This leaf joins a 5 mm glass door to its hinge pin. Two leaves share a door of 6.5 kg, but either may have to carry all of it, and each also sees 46 N sideways. 3,000 a year.

Datum: the pin's axis, which lies in the glass's mid-plane.

- Pin: 4 mm in diameter. The fork round the leaf is 54.5 mm high inside, and a 0.5 mm washer lies under the leaf.
- The glass edge is 5 mm from the axis. It is bonded with silicone, which needs a layer 0.5 mm thick.
- A hole in the glass, 18.5 mm from the axis at mid-height, holds a soft sleeve with a 3.2 mm bore for a 3 mm pin. That pin must carry the weight if the bond fails.
- Toward the cabinet, a seal's body begins 5 mm from the mid-plane. Beyond 23 mm from the axis its lip rises to the glass.
- The fork's base is 8.5 mm from the axis.
- Toward the user, the liner of the shut outer door is 9.5 mm from the mid-plane.
- Damp, ethanol, and a hot cycle with the chamber at 180 °C; touched by hand.

Jaw, barrel and bonding ridges all run straight along the pin, so one extruded section forms them. I saw it from 6063-T6 aluminium, 53 mm long, and anodise it. In the fork this leaves 1 mm of play above the washer.

The glass enters a jaw. On the user's side a leg that reaches 41 mm from the axis gives the bond its area. Two ridges on it, 0.5 mm high, touch the glass and set the silicone's thickness. Its outer face is 7.5 mm from the mid-plane, 2 mm clear of the outer door. On the cabinet's side there is little room: that leg is 1.5 mm thick, stays 0.5 mm clear of the seal's body, and ends 23 mm from the axis, where the lip rises.

The barrel reaches 4.5 mm toward the cabinet and its corner is rounded, so it turns clear of the fork's base. Its bore is 4.1 mm, drilled from both ends because a long thin drill wanders.

A 3 mm cross hole passes the thin leg and ends blind in the thick one. Its pin goes through the glass, so the door can't drop even if the bond lets go.

For the hot cycle the silicone must be a grade for 200 °C. Heat also softens the aluminium, but the load is small: if the thin leg's hole alone took the weight and the sideways force, together 79 N, it would bear 79 / (3 × 1.5) = 18 MPa. Even after long heat at 200 °C, 6063 yields only at about 45 MPa. The anodising may craze finely, but bare 6063 stands damp and ethanol too.

CAD program (OpenSCAD, mm):

```openscad
// Hinge leaf.

$fn = 96;

PANE_T = 5;
PIN_BORE = 4.1;
LEAF_L = 41;
LEAF_H = 53;
BARREL = 4.5;
CROSS_PIN = 18.5;

JAW = PANE_T / 2 + 0.5;  // with the silicone's bond line, which two ridges set
LEAF_SECTION = [
    [BARREL, -7.5, 7], [BARREL, BARREL, 4], [-23, BARREL], [-23, JAW],
    [-BARREL, JAW], [-BARREL, -PANE_T / 2], [-9, -PANE_T / 2], [-9, -JAW],
    [3 - LEAF_L, -JAW], [3 - LEAF_L, -PANE_T / 2], [-LEAF_L, -PANE_T / 2], [-LEAF_L, -7.5, 1]
];

function xy(p) = [p[0], p[1]];
function unit(v) = v / norm(v);

// The arc of radius r in the square corner p, from the side of a to the side of b.
function corner(a, p, b, r) =
    let (u = unit(a - p), v = unit(b - p), c = p + r * (u + v), n = $fn / 4)
    [for (i = [0:n]) c - r * (v * cos(90 * i / n) + u * sin(90 * i / n))];

// A polygon; a third number rounds that (square) corner.
module outline(points) {
    n = len(points);
    polygon([
        for (i = [0:n - 1])
            let (p = points[i])
            each len(p) == 3
                ? corner(xy(points[(i + n - 1) % n]), xy(p), xy(points[(i + 1) % n]), p[2])
                : [p]
    ]);
}

module hole(d, depth = 200) {
    cylinder(d = d, h = 2 * depth, center = true);
}

difference() {
    linear_extrude(LEAF_H, center = true) outline(LEAF_SECTION);
    hole(PIN_BORE);
    translate([-CROSS_PIN, BARREL, 0]) rotate([90, 0, 0]) hole(3, 10.2);
}
```
